Two links carry each jaw of a robot's gripper, and this is the jaw. The datum is the finger's pin, 8 mm in diameter; x points away from the tool's axis and y toward the tip.

The second link's 5 mm pin is at x = 13, y = -9. Both links are 12 mm thick. The finger's end has a radius of 7.5 mm, the other link's 4.5 mm, and they swing from 4° inward to 62° outward while the jaw stays parallel. The pins sit fast in the jaw and turn in the links.

When shut, the tool's axis is at x = -24, where the opposite jaw meets this one. A rubber pad 3 mm thick and 30 mm wide, from y = 8 to 44, does the gripping. Up to 570 N may act at its far end. We make 60 a year, for wet and dirty sites.

The jaw has to straddle both links, so it is a fork, milled from 7075: the outline from one side, then the slot.

It is 30 mm wide like the pad. A slot of 12.6 mm leaves two cheeks of 8.7 mm, and each pin is held on both sides of its link. The holes are 0.03 mm under the pins' size, which keeps them tight. The slot ends at y = 9, which clears the finger's round end by 1.5 mm.

The gripping face lies at x = -21, so the 3 mm pad just reaches the tool's axis. Below the pad the face is cut back. The back tapers to 7 mm at the tip, as the bending moment falls. At the finger's pin the two cheeks are 32 mm deep, and 570 N at the pad's end causes less than 10 MPa there.

CAD program (build123d, mm):

```python
"""Jaw. About the finger's pin: x away from the tool's axis, y toward the tip. It is forked round both links."""

import math
from build123d import *

seat_fit = 0.03  # off a hole that holds a pin tight
finger_t = 12
jaw_w = 30
finger_pivot = (28, 108)
follower_offset = (13, -9)
finger_l = 57
finger_shut = -4
finger_pin, follower_pin = 8, 5
TOP = (Align.CENTER, Align.CENTER, Align.MAX)


def above(z):
    """The plane at height z, for work that comes from above."""
    return Plane.XY.offset(z)


def outline(points, plane=Plane.XY, radius=0):
    """A polygon, with its corners rounded."""
    with BuildSketch(plane) as face:
        Polygon(*points, align=None)
        if radius:
            fillet(face.vertices(), radius)
    return face.sketch


def drill(plane, spots, d, depth):
    with Locations(plane), Locations(*spots):
        Cylinder(d / 2, depth, align=TOP, mode=Mode.SUBTRACT)


def block(x0, x1, y0, y1, z0, z1, radius=0, mode=Mode.ADD):
    """A box between limits, with its upright edges rounded."""
    extrude(outline([(x0, y0), (x1, y0), (x1, y1), (x0, y1)], above(z0), radius), z1 - z0, dir=(0, 0, 1), mode=mode)


fork_gap = finger_t + 0.6
finger_r = 7.5
pad_t, pad_z0, pad_z1 = 3, 8, 44
jaw_face = pad_t - round(finger_pivot[0] + finger_l * math.sin(math.radians(finger_shut)))

points = [(jaw_face, pad_z0 - 3), (-6, -8), (12, -16), (20, -12), (20, -4), (7, 14), (jaw_face + 7, pad_z1 + 2), (jaw_face, pad_z1 + 2)]
with BuildPart() as jaw:
    extrude(outline(points, radius=2), jaw_w / 2, both=True)
    block(-30, 30, -20, finger_r + 1.5, -fork_gap / 2, fork_gap / 2, mode=Mode.SUBTRACT)
    drill(above(jaw_w / 2), [(0, 0)], finger_pin - seat_fit, jaw_w)
    drill(above(jaw_w / 2), [follower_offset], follower_pin - seat_fit, jaw_w)

result = jaw.part
```
